Behind a child's thighs, a cross strap on a leg brace takes the seat when the child sinks back. This is its right half, 30 a year.

Datum: midway between the legs, on the line of the leg bars; x to the rear. The strap lies at height 513 mm.

- Right end: a flat on the thigh shell at x = 30, 150 mm from centre, takes two 4.2 mm tapping screws, one above the other at 15 mm pitch, with 12 mm washers.
- The padded thigh between is round, of 41.5 mm radius about (8, 105).
- Left end: the other half is sewn to it near the centre, on its front face, between 2 and 36 mm right of centre.
- A 25 mm webbing run from the pelvis is sewn to it and brings 150 N.
- The legs are 188 mm apart and swing about hips 97 mm higher, one 30 degrees forward while the other is 10 back. The strap mustn't check them.

A stride moves the thighs 97 × (sin 30° + sin 10°) = 65 mm apart fore and aft, so a strap pulled straight between them would tighten by √(188² + 65²) − 188 = 11 mm. Slack is therefore part of the shape.

I use webbing 30 × 1.5 mm, hot-cut to length; its two screw holes lie side by side across the width and leave (30 − 2 × 4.5) × 1.5 = 31.5 mm², on which 150 N is 4.8 MPa. From the shell it follows the padded thigh, then bows back to 74 mm behind the bars before it comes in to the centre. The bow stores about 50 mm, well over what a stride takes, and this also allows for a stouter child.

At the shell it lies flat, with two 4.5 mm holes at 15 mm pitch. Two screws keep it from turning, and the holes' edges are heat-sealed so that they don't fray. It runs 12 mm past them. The inner end is straight and plain for 34 mm, which gives the seam a flat lap.

CAD program (CadQuery, mm):

```python
"""Right seat strap."""

import math
import cadquery as cq

LEG_Y = 94  # centre of each leg
M4_CLEAR = 4.5
STRAP_WASHER_D = 12
FLARE = 4
THIGH_R = 45
HOLLOW_X = 4
SEAT_PAD_X, SEAT_SCREW_Y, SEAT_SCREW_PITCH = 30, 56, 15  # the seat strap is screwed to a flat on the outer shell's rear edge
STRAP_W = 30
STRAP_T = 1.5
PAD_T = 4
HOOK_T = 1
WRAP_Y, WRAP_R, WRAP_BACK, WRAP_Z = THIGH_R - HOOK_T - PAD_T / 2, 39, 2 * HOLLOW_X, 401  # a wrap's two sides lean apart with the shells, from this height
WRAP_C = WRAP_Y - WRAP_R
BINDING_T = 0.5
SEAT_Z, SEAT_X, SEAT_FLAT, SEAT_BEND, SEAT_END = 513, 29, 36, 8, 68
SEAT_SLACK = [(66, 54), (57, 74)]  # on each side it bows out round the first point and in round the second, so that the legs can stride


def belt(wheels, z):
    """Lines and arcs round circles (x, y, r): r > 0 turns left, r < 0 right, r = 0 is a point."""
    def on(x, y, r, a):
        return x + r * math.sin(a), y - r * math.cos(a)

    path, last = cq.Workplane("XY", origin=(0, 0, z)).moveTo(*wheels[0][:2]), None
    for (x0, y0, r0), (x1, y1, r1) in zip(wheels, wheels[1:]):
        way = math.atan2(y1 - y0, x1 - x0) - math.asin((r1 - r0) / math.hypot(x1 - x0, y1 - y0))
        if r0 and last is not None:
            turn = (way - last) % math.copysign(math.tau, r0)
            path = path.threePointArc(on(x0, y0, r0, last + turn / 2), on(x0, y0, r0, way))
        path = path.lineTo(*on(x1, y1, r1, way))
        last = way
    return path.wire()


def spread(z):
    """How far the centre of the curve of a wrap's side lies from the leg's centre."""
    return WRAP_C + (z - WRAP_Z) * math.tan(math.radians(FLARE))


# Each half is sewn to its run of the sling and screwed to its outer thigh shell. They lap at the wearer's width
r, step, face, turn = WRAP_R + PAD_T / 2 + BINDING_T + STRAP_T / 2, 4 * STRAP_T, SEAT_PAD_X + STRAP_T / 2, 1.5 * STRAP_T
wheels = [
    (face, LEG_Y + SEAT_END, 0),
    (face + turn, LEG_Y + SEAT_SCREW_Y - STRAP_WASHER_D / 2 - 1, turn),
    (WRAP_BACK, LEG_Y + spread(SEAT_Z), -r),
    (*SEAT_SLACK[1], SEAT_BEND),
    (*SEAT_SLACK[0], -SEAT_BEND),
    (SEAT_X + SEAT_BEND, SEAT_FLAT, SEAT_BEND),
    (SEAT_X, step / 3, 0),
]

strap = (
    cq.Workplane("XZ", origin=(face, LEG_Y + SEAT_END, SEAT_Z))
    .rect(STRAP_T, STRAP_W)
    .sweep(belt(wheels, SEAT_Z), transition="transformed")
)
screws = (
    cq.Workplane("YZ", origin=(SEAT_PAD_X, LEG_Y + SEAT_SCREW_Y, SEAT_Z))
    .pushPoints([(0, -SEAT_SCREW_PITCH / 2), (0, SEAT_SCREW_PITCH / 2)])
    .circle(M4_CLEAR / 2)
    .extrude(STRAP_T)
)

result = strap.cut(screws)
```
